Please draw a folding propeller blade that turns anticlockwise seen from above. Two of them make a rotor.

Each pivots on a 2 mm steel pin, upright, 5.4 mm from the rotor's axis. The hub's fork is 2.7 mm high at the pin, and its bottom lies 3.45 mm inward of the pin's centre. The blade must swing freely there and straighten by itself when the rotor spins.

One rotor lifts 0.6 N in hover, at about 8,900 rpm, and 1.7 N at 15,000 rpm. Hover time matters most, so use the diameter there is: the aircraft's body comes within 65 mm of the axis. Blades will hit grass and fingers, and should bend before they break. We need 240,000 a year.

Hover power falls as the disc grows, so the blade reaches 55.6 from its pin. That puts the tip at 61 from the axis and leaves 4 to the body.

The pitch falls from about 21 degrees near the root to 7 at the tip, since the outer part moves faster. At three quarters of the radius it advances some 57 mm a turn. The chord is widest, 13.9 in plan, a little inside the middle.

It is moulded in PA6, which bends on a knock. Most of the blade is 0.9 to 1.3 thick, and its edges are kept at 0.5 so that the mould fills.

The root thickens into a flat eye, 6.4 across and 2.5 high, which leaves 0.2 in the fork. The hole is 2.2, loose on the pin. With 0.7 g centred 28 from the axis, the pull at 15,000 rpm is about 49 N. It straightens the blade, and puts under 5 MPa on the eye's 10.5 mm² beside the hole.

The model, in CadQuery:

```python
"""Blade B. Turns anticlockwise, seen from above."""

import cadquery as cq

PLAY = 0.2
PIN_D = 2
BLADE_EYE_D, BLADE_EYE_T, BLADE_EDGE = 6.4, 2.5, 0.5
BLADE = [(1, 2.7, 0, -2.7, 0, 2.2, 0), (3.5, 3.4, 0.3, -2.6, -0.4, 2.1, 0), (6.5, 4.8, 1.2, -3.8, -1.5, 1.8, 0.2), (10, 5.8, 1.9, -5.3, -2.4, 1.5, 0.4),
         (14.5, 6.2, 2.1, -6.8, -3, 1.3, 0.6), (19.5, 6.2, 1.8, -7.6, -3.2, 1.2, 0.7), (24.5, 6, 1.3, -7.9, -3.1, 1.1, 0.7), (29.5, 5.7, 0.8, -7.8, -2.9, 1.1, 0.7),
         (34.5, 5.2, 0.4, -7.5, -2.5, 1, 0.6), (39.5, 4.6, 0.2, -6.8, -2.1, 1, 0.5), (44.5, 4, 0, -5.8, -1.7, 0.9, 0.4), (48.5, 3.4, 0, -4.8, -1.3, 0.9, 0.3),
         (52, 2.8, 0, -3.6, -0.9, 0.9, 0.2), (55.6, 2.1, 0, -2, -0.5, 0.8, 0.1)]


def aerofoil(x, y0, z0, y1, z1, thick, camber):
    edge = max(BLADE_EDGE, 2 * thick - 2.6) / 2
    crest = lambda way: cq.Vector(x, (y0 + y1) / 2, (z0 + z1) / 2 + camber + way * thick / 2)
    arcs = [cq.Edge.makeSpline([cq.Vector(x, y0, z0 + way * edge), crest(way), cq.Vector(x, y1, z1 + way * edge)], parameters=[0, 0.5, 1]) for way in (1, -1)]
    return cq.Wire.assembleEdges([arcs[0], cq.Edge.makeLine(arcs[0].endPoint(), arcs[1].endPoint()),
                                  arcs[1], cq.Edge.makeLine(arcs[1].startPoint(), arcs[0].startPoint())])


blade = (
    cq.Workplane(obj=cq.Solid.makeLoft([aerofoil(*row) for row in BLADE]))
    .faces(">X").edges().filter(lambda e: e.Length() < 1).fillet(1)
    .union(cq.Workplane("XY").cylinder(BLADE_EYE_T, BLADE_EYE_D / 2))
    .cut(cq.Workplane("XY").cylinder(2 * BLADE_EYE_T, (PIN_D + PLAY) / 2))
)

result = blade
```
